Datum for this one: the middle of a 20 x 20 mm slotted rail, at the motor's mounting face. x points away from the carriage, y to the rear, z up.

The bracket holds a NEMA 17 motor (42.3 mm square, M3 on 31 mm, holes 4.5 mm deep, pilot 22 x 2 mm) that lies on the side of positive x, its shaft at z = 31.7 pointing to negative x. The motor drives a screw that moves a carriage. The rail runs on beneath the motor, and its side slots take M5 hammer nuts at z = 0. A coupling, 19 mm across, turns on the shaft's axis from x = -39.5 to -14.5.

The bracket must also stop the carriage. A round spacer, 8 mm across, travels at y = 16 between z = 5.5 and 11.5, and its axis may get no further than x = -40. A wheel below it reaches up to z = 4.4, and a plate above it starts at z = 11.5. Thrust is 12 N at most, either way. 12 a year, indoors.

Flange, saddle and stop in one piece need no alignment, and a print makes that shape without tooling. It is solid PETG, printed on the face that the motor seats on.

The flange is 6 mm thick, so M3 x 10 screws enter the motor by 4 of its 4.5 mm. A 22.4 mm bore centres the pilot. When the carriage is pulled away, the motor presses against the flange and doesn't hang on its screws. At the lower screw holes 12 N x 15.5 mm gives about 1 MPa, and two small ribs stiffen the corner below the shaft.

The saddle straddles the rail over 19 mm with a 20.2 mm channel. One M5 screw through each 4.4 mm cheek, at x = -9, clamps it in the side slots.

The stop is a finger behind the rail that ends at x = -36, where the spacer's edge arrives. It lies between z = 6 and 9.5, which clears the wheel by 1.6 mm and the plate by 2 mm.

The part in build123d (millimetres):

```python
"""Motor bracket. The motor's face lies on x = 0, the middle of the rail on z = 0."""

from build123d import *

CLEAR = {3: 3.4, 4: 4.5, 5: 5.5}  # clearance holes for M3, M4, M5
RAIL = 20
SADDLE = RAIL + 0.2  # channel of the printed pieces that sit on the rail
NEMA = 42.3
NEMA_PITCH = 31
NEMA_CORNER = 4
PILOT_BORE = 22.4
SCREW_HIGH = 31.7  # over the middle of the rail
SCREW_MOTOR_X, TRAVEL = 154, (-8, 25)  # the motor's face from the machine's middle; the carriage's travel from CARRIAGE_X, which this bracket stops at 25
BRACKET_T, BRACKET_L, BRACKET_W, BRACKET_TOP, BRACKET_DROP, BRACKET_EDGE, BRACKET_SCREW = 6, 19, 29, 14.5, 10.5, 1.5, 9
RIB, RIB_T, RIB_Y = 5.5, 2.5, 4
STOP_W, STOP_FROM, STOP_TO = 8, 6, 9.5  # finger behind the rail that stops the carriage 1.5 before the nut meets the coupling
CARRIAGE_X = 74
AXLE_X = 15
SPACER_D = 8
LEAD_IN = 0.3
DOWN = (Align.CENTER, Align.CENTER, Align.MAX)
SIDES = (-1, 1)


def at(origin, z=(0, 0, 1), x=None):
    """A place by its origin and the way its z axis (and x axis) points."""
    return Plane(origin, x_dir=x, z_dir=z).location


with BuildPart() as bracket:
    with BuildSketch(Plane.YZ) as flange:
        with Locations((0, SCREW_HIGH)):
            Rectangle(NEMA, NEMA)
        chamfer(flange.vertices(), NEMA_CORNER)
    extrude(amount=-BRACKET_T)
    with BuildSketch(Plane.YZ) as saddle:
        with Locations((0, -BRACKET_DROP)):
            Rectangle(BRACKET_W, BRACKET_DROP + BRACKET_TOP, align=(Align.CENTER, Align.MIN))
        chamfer(saddle.vertices().group_by(Axis.Y)[-1], BRACKET_EDGE)
    extrude(amount=-BRACKET_L)
    for s in SIDES:
        with BuildSketch(Plane.XZ.offset(s * RIB_Y)):
            Polygon((-BRACKET_T - RIB, BRACKET_TOP), (-BRACKET_T, BRACKET_TOP), (-BRACKET_T, BRACKET_TOP + RIB), align=None)
        extrude(amount=RIB_T / 2, both=True)
    with Locations((0, 0, RAIL / 2)):
        Box(2 * BRACKET_L, SADDLE, 2 * RAIL, align=DOWN, mode=Mode.SUBTRACT)
    with BuildSketch(Plane.YZ):
        with Locations((SADDLE / 2, STOP_FROM)):
            Rectangle(STOP_W, STOP_TO - STOP_FROM, align=Align.MIN)
    extrude(amount=CARRIAGE_X + TRAVEL[1] + AXLE_X + SPACER_D / 2 - SCREW_MOTOR_X)
    with Locations(at((0, 0, SCREW_HIGH), (1, 0, 0), (0, 1, 0))):
        CounterSinkHole(PILOT_BORE / 2, PILOT_BORE / 2 + LEAD_IN, counter_sink_angle=90)
        with GridLocations(NEMA_PITCH, NEMA_PITCH, 2, 2):
            Hole(CLEAR[3] / 2, BRACKET_T)
    with Locations(at((-BRACKET_SCREW, 0, 0), (0, 1, 0))):
        Hole(CLEAR[5] / 2)

result = bracket.part
```
